- Function: the rigid upper end of a spray stalk under a drone's motor. A rubber sleeve joins it to the stalk's tube, so that a struck stalk bends aside.
- Datum: the stub's top end; distances run down its axis, which leans 5 degrees from vertical.
- Holder: a plastic boss with a 16.27 mm hole round the top 15 mm. The hole ends at a ledge, above which a 13 mm hole goes on through the holder.
- Sleeve: rubber, 15.2 mm bore, 3 mm wall, from 16.2 to 60.2 mm. It has two facing 2.5 mm holes at 20 mm and must not pull off.
- Tube: starts at 46 mm. At least 14 mm of rubber must stay free above it.
- Load: 20 N sideways, 240 mm down.
- No liquid passes through. Crop chemicals, daily washing.
- 1,600 a year.

A short piece of stock tube is enough: 6061-T6, 15.875 mm outside with a 3 mm wall, sawn to 30 mm, rounded at its lower outer edge and anodised.

Its outside suits both neighbours. In the 16.27 mm hole it leaves 0.2 mm all round for glue, and it stretches the 15.2 mm sleeve by 0.7 mm, so the rubber grips.

The length follows from the sleeve. It covers the last 13.8 mm of the stub, and 16 mm of free rubber remains before the tube begins.

The stub's lower outer edge is rounded to 0.5 mm before the stub is anodised. The stretched rubber bends over it whenever the stalk is struck, and a square edge could cut it there.

Two M3 threads, 20 mm down and facing each other, take screws through the sleeve's holes and stop it from sliding off. The 3 mm wall is there for them: it gives six turns of thread, and an M3 x 6 screw through 3 mm of rubber just fills it.

Strength is no issue. At the threaded holes, the weakest section, 20 N x 220 mm on about 240 mm3 gives 18 MPa.

The model, in CadQuery:

```python
"""Stalk stub."""

import cadquery as cq

STUB_D = 15.875
STUB_WALL = 3
STUB_L = 30
STUB_EDGE_R = 0.5  # the stretched rubber bends over the lower end's outer edge
GAITER_SCREW_Z = -20
GAITER_SCREW_D = 3

gaiter_screws = (
    cq.Workplane("XZ", origin=(0, 0, GAITER_SCREW_Z))
    .circle(GAITER_SCREW_D / 2)
    .extrude(STUB_D, both=True)
)

result = (
    cq.Workplane("XY")
    .circle(STUB_D / 2)
    .extrude(-STUB_L)
    .faces("<Z")
    .edges()
    .fillet(STUB_EDGE_R)
    .faces(">Z")
    .workplane()
    .hole(STUB_D - 2 * STUB_WALL)
    .cut(gaiter_screws)
)
```
